Please design the axle that carries one wheel of a towed field implement. It sits in a leg of 50 x 50 x 4 mm steel tube, drilled 25 mm through both walls. Take the leg's outer face as zero. On the leg's inner face, at -50, lies a 4 mm steel disc with a 25.2 mm bore.

The wheel's hub runs from 63 to 143 mm and holds two 6205 bearings (25 x 52 x 15) flush with its ends, with a 50 mm spacer between their inner rings. The inner rings must be clamped, and the wheel must come off for a puncture. The axle may reach 200 mm out.

The wheel carries 1.1 kN standing; allow 3.3 kN over bumps, at the hub's middle. It works in mud and rain. We need 240 a year.

The load acts 103 mm outside the leg, so the axle sees 3.3 x 103 = 340 N m at the leg's face. I turn it from 32 mm S355 bar, which welds well to the leg.

The inner end is 24.8 mm in diameter and 54 mm long. It passes both walls and the disc, so it can be welded at two places 54 mm apart. The full 32 mm bar then forms a shoulder on the leg. Just inside that shoulder the stress is 340,000 / 1,497 = 227 MPa, even if the weld there carries nothing; S355 bar this thick yields at 345.

The 32 mm part ends at 63 mm and is the stop for the first inner ring. The 25 mm seat ends 3 mm short of the hub's outer end, so that a washer and nut clamp the rings and not the axle. An M20 thread follows, long enough for a lock nut. Seat and thread are cut in one chucking, which keeps them true to each other.

CAD program (build123d, mm):

```python
"""Stub axle, along Z toward the wheel. z = 0 is its inner end; the leg's outer face is at z = 54."""

from build123d import *

LEG_TUBE = (50, 50, 4)
TRACK = 1010
PAD_T = 15
FLANGE_T = 12
AXLE_D = 25
HUB_LEN = 80
DISC_T = 4
CHASSIS_W = 650
HUB_START = TRACK / 2 - HUB_LEN / 2 - (CHASSIS_W / 2 + PAD_T + FLANGE_T - DISC_T)  # along the stub axle


def turned(*profile, mode=Mode.ADD):
    """A body of revolution about Z from (diameter, z) corners."""
    with BuildSketch(Plane.XZ) as half:
        Polygon(*[(d / 2, z) for d, z in profile], align=None)
    revolve(half.sketch, Axis.Z, mode=mode)


def shaft(first, second=()):
    """A solid turned piece from its profiles, each of which starts at an end face."""
    corners = [*first, *second[::-1]]
    turned((0, corners[0][1]), *corners, (0, corners[-1][1]))


AXLE_BAR, AXLE_COLLAR, AXLE_NOSE = 32, DISC_T + LEG_TUBE[1], HUB_START + HUB_LEN - 3
AXLE_ROOT = [(AXLE_D - 2.2, 0), (AXLE_D - 0.2, 1), (AXLE_D - 0.2, AXLE_COLLAR), (AXLE_BAR, AXLE_COLLAR)]
AXLE_END = [(16, AXLE_NOSE + 34), (20, AXLE_NOSE + 32), (20, AXLE_NOSE), (AXLE_D - 2, AXLE_NOSE), (AXLE_D, AXLE_NOSE - 1), (AXLE_D, HUB_START), (AXLE_BAR, HUB_START)]  # M20, then the bearing seat

with BuildPart() as part:
    shaft(AXLE_ROOT, AXLE_END)

result = part.part
```
